The rear half of a robot's bell-shaped skirt is also the door to its battery, so one person takes it off and refits it often. Heights are from the floor, other sizes from the robot's centre. The front half meets it at both sides, with half widths of 252 mm at 60 mm height, 216 at 152, 158 at 460, 176 at 588 and 155 at 688, where the skirt ends. The base plate reaches 226 mm back at 70 to 76 mm height. M5 nuts wait behind the skirt at five places: at 78 mm height in the middle of the back and 24 mm behind each side seam, and at 643 mm height 16 mm to each side of the middle. The faces that hold them lie about 234 mm back, 244 mm out and 109 mm back. On each is glued a 2 mm rubber washer, which the screw squeezes to 1.65 mm behind the shell. Expect knocks from shoes and trolleys, and damp cloths. 24 a year.

This is a large, thin, smooth shell that gets kicked. ABS sheet is tough, forms well and takes paint, and vacuum forming needs only one simple tool, which 24 a year can bear.

The skirt narrows at 460 mm height and widens again at the hip, so it couldn't leave a tool upward. It can leave backward: the seams lie at the widest line, and the sides draw in by 4° from there. The wall is drawn 3 mm thick throughout, but forming stretches the sheet: with the tool's closed ends, about 0.24 m² of it becomes 0.50 m². So order 6 mm sheet, which leaves 6 × 0.24 / 0.50 = 2.9 mm on average, and less where it is drawn deepest. The top is trimmed at 688 mm. Each seam edge stops 0.6 mm short of the middle plane.

Formed shells vary in size, so only one screw locates this one: the middle rim hole is 5.5 mm. The other four are 9.5 mm and let the shell shift about 2 mm under wide washers. Five screws then free the whole door. No leads or switches are mounted on it, so it can be set aside at once.

CAD program (FreeCAD, mm):

```python
"""Skirt back. Formed on the same tool as the front half; it carries no leads, and comes off to reach the battery.

It is drawn in the front half's place, toward -y; half a turn about z puts it at the robot's back."""

import math
import FreeCAD as App
import Part
from FreeCAD import Vector

DOWN = Vector(0, 0, -1)
FRONT = Vector(0, -1, 0)
SIDES = (1, -1)  # left, right


def tan(degrees):
    return math.tan(math.radians(degrees))


CLEAR = {2.5: 2.7, 3: 3.4, 4: 4.5, 5: 5.5, 6: 6.6}
SKIRT_WALL, SKIRT_DRAFT, SEAM_GAP = 3, 4, 0.6
SKIRT_ROWS = [
    (60, 252, 240, 238, 50, 114, 78, 17, 30),
    (80, 250, 238, 236, 50, 113, 77, 17, 30),
    (100, 248, 236, 234, 50, 112, 76, 17, 30),
    (120, 246, 234, 232, 50, 111, 75, 17, 30),
    (133, 244, 232, 230, 50, 110, 74, 17, 30),
    (141, 239, 227, 225, 50, 109, 73, 17, 30),
    (144, 230, 218, 216, 50, 107, 71, 16, 30),
    (146, 221, 209, 207, 50, 104, 69, 16, 30),
    (152, 216, 204, 202, 50, 102, 68, 16, 32),
    (172, 214, 201, 198, 50, 101, 67, 16, 36),
    (210, 209, 194, 190, 48, 99, 65, 16, 40),
    (255, 201, 182, 178, 46, 96, 62, 15, 40),
    (300, 190, 164, 160, 44, 93, 58, 14, 40),
    (345, 178, 144, 140, 42, 90, 54, 13, 40),
    (385, 167, 126, 122, 40, 87, 50, 12, 40),
    (425, 160, 111, 108, 37, 85, 47, 11, 36),
    (460, 158, 104, 101, 33, 84, 45, 10, 30),
    (490, 160, 105, 100, 29, 85, 45, 9, 22),
    (508, 163, 109, 100, 27, 87, 45, 8, 14),
    (520, 165, 114, 100, 30, 90, 45, 7, 8),
    (538, 168, 114, 101, 46, 95, 45, 6, 8),
    (562, 172, 114, 102, 68, 103, 46, 5, 8),
    (578, 175, 114, 104, 84, 108, 47, 4, 8),
    (588, 176, 114, 105, 94, 111, 47, 4, 8),
    (604, 175, 114, 104, 96, 112, 47, 4, 8),
    (635, 173, 114, 103, 96, 112, 47, 3, 8),
    (658, 172, 114, 103, 96, 112, 47, 3, 8),
    (671, 171, 114, 103, 96, 112, 47, 3, 8),
    (678, 168, 112, 101, 96, 111, 47, 3, 8),
    (680, 162, 107, 96, 95, 109, 46, 2, 8),
    (682, 156, 102, 91, 94, 107, 45, 1, 8),
    (685, 155, 101, 90, 94, 107, 45, 1, 8),
    (690, 155, 101, 90, 94, 107, 45, 1, 8),
    (702, 155, 101, 90, 94, 107, 45, 1, 8),
]
HIP_Z = 688
HIP_DEEP = SKIRT_ROWS[-9][2]
RIM_SCREW_Z = 78
RIM_SIDE_Y = 24
HIP_SCREW_Z = 643
HIP_PITCH = 32
SKIRT_HOLE = 9.5


def eased(rows, steps=2):
    """Rows along the smooth curve that the given rows steer."""
    rows = [[2 * a - b for a, b in zip(rows[0], rows[1])], *rows, [2 * a - b for a, b in zip(rows[-1], rows[-2])]]
    out = []
    for k in range(len(rows) - 3):
        for i in range(steps + (k == len(rows) - 4)):
            t = i / steps
            shares = ((1 - t) ** 3, 3 * t**3 - 6 * t**2 + 4, -3 * t**3 + 3 * t**2 + 3 * t + 1, t**3)
            out.append([sum(s * v for s, v in zip(shares, column)) / 6 for column in zip(*rows[k:k + 4])])
    return out


def skirt_poles(row):
    """Steering points of the front half of one section, from the left seam round to the right one."""
    z, wide, shield_y, front_y, shield, front, side, crown, blend = row
    a, b = Vector(wide - side * tan(SKIRT_DRAFT), -side, z), Vector(front, -front_y, z)
    middle = (a + b) * 0.5 + (b - a).normalize().cross(DOWN) * crown
    corners = [Vector(wide, 0, z), a, middle, b, Vector(shield, -shield_y, z), Vector(0, -shield_y, z)]
    poles = corners[:1]
    for p, q in zip(corners, corners[1:]):
        run = (q - p) * (1 / math.hypot(4, (q - p).Length / blend))
        poles += [p + run, q - run]
    return poles + [Vector(-p.x, p.y, z) for p in reversed(poles)]


def skirt_net(wall):
    """The steering points of all sections, drawn in by wall square to the surface."""
    net, out = [skirt_poles(row) for row in eased(SKIRT_ROWS)], []
    for k, poles in enumerate(net):
        below, above = net[max(k - 1, 0)], net[min(k + 1, len(net) - 1)]
        outward = [(poles[min(i + 1, len(poles) - 1)] - poles[max(i - 1, 0)]).normalize().cross(DOWN) for i in range(len(poles))]
        slopes = [(q - p).dot(n) / (q.z - p.z) for p, q, n in zip(below, above, outward)]
        mean = sum(slopes) / len(slopes)
        rise = wall * mean / math.hypot(1, mean) + bool(wall) * ((k == len(net) - 1) - (k == 0))
        out.append([p + n * (s * rise - wall * math.hypot(1, s)) + Vector(0, 0, rise) for p, n, s in zip(poles, outward, slopes)])
    return out


def skirt_section(poles, end_y):
    """A closed half section whose ends run on to y = end_y."""
    first, last = (p + (p - q) * ((end_y - p.y) / (p.y - q.y)) for p, q in (poles[:2], poles[:-3:-1]))
    knots = [float(k) for k in range(len(poles) - 2)]
    mults = [4] + [1] * (len(knots) - 2) + [4]
    curve = Part.BSplineCurve()
    curve.buildFromPolesMultsKnots([first, *poles[1:-1], last], mults, knots, False, 3)
    return Part.Wire([curve.toShape(), Part.makeLine(last, first)])


def skirt_body(wall=0):
    """The front half of the skirt, solid; with wall, the room inside it, which runs past rim, top and seam."""
    sections = [skirt_section(poles, 1 if wall else -SEAM_GAP) for poles in skirt_net(wall)]
    return Part.makeLoft(sections, True, False, False, 8)


body = skirt_body()
skin = max(body.Faces, key=lambda f: f.Area)


def skirt_half():
    below_hip = Part.makeBox(600, 300, HIP_Z, Vector(-300, -300, 0))
    return body.common(below_hip).cut(skirt_body(SKIRT_WALL))


def on_skirt(start, way):
    """The place on the outside of the front half that a line from inside meets, and the direction square to the skin."""
    inside = Part.makeLine(start, start + way * 400).common(body)
    point = max((v.Point for v in inside.Vertexes), key=lambda p: (p - start).dot(way))
    u, v = skin.Surface.parameter(point)
    return point, skin.normalAt(u, v)


def nose_spot():
    """The rim screw in the middle of one half."""
    return on_skirt(Vector(0, 0, RIM_SCREW_Z), FRONT)


def seam_spots():
    """The rim screws of one half beside its seams."""
    return [on_skirt(Vector(0, -RIM_SIDE_Y, RIM_SCREW_Z), Vector(side, 0, 0)) for side in SIDES]


def hip_spots():
    return [(Vector(side * HIP_PITCH / 2, -HIP_DEEP, HIP_SCREW_Z), FRONT) for side in SIDES]


skirt = skirt_half()
length = 4 * SKIRT_WALL
for spots, d in (([nose_spot()], CLEAR[5]), (seam_spots() + hip_spots(), SKIRT_HOLE)):
    for point, normal in spots:
        skirt = skirt.cut(Part.makeCylinder(d / 2, length, point - normal * (length / 2), normal))

result = skirt
Part.show(result)
```
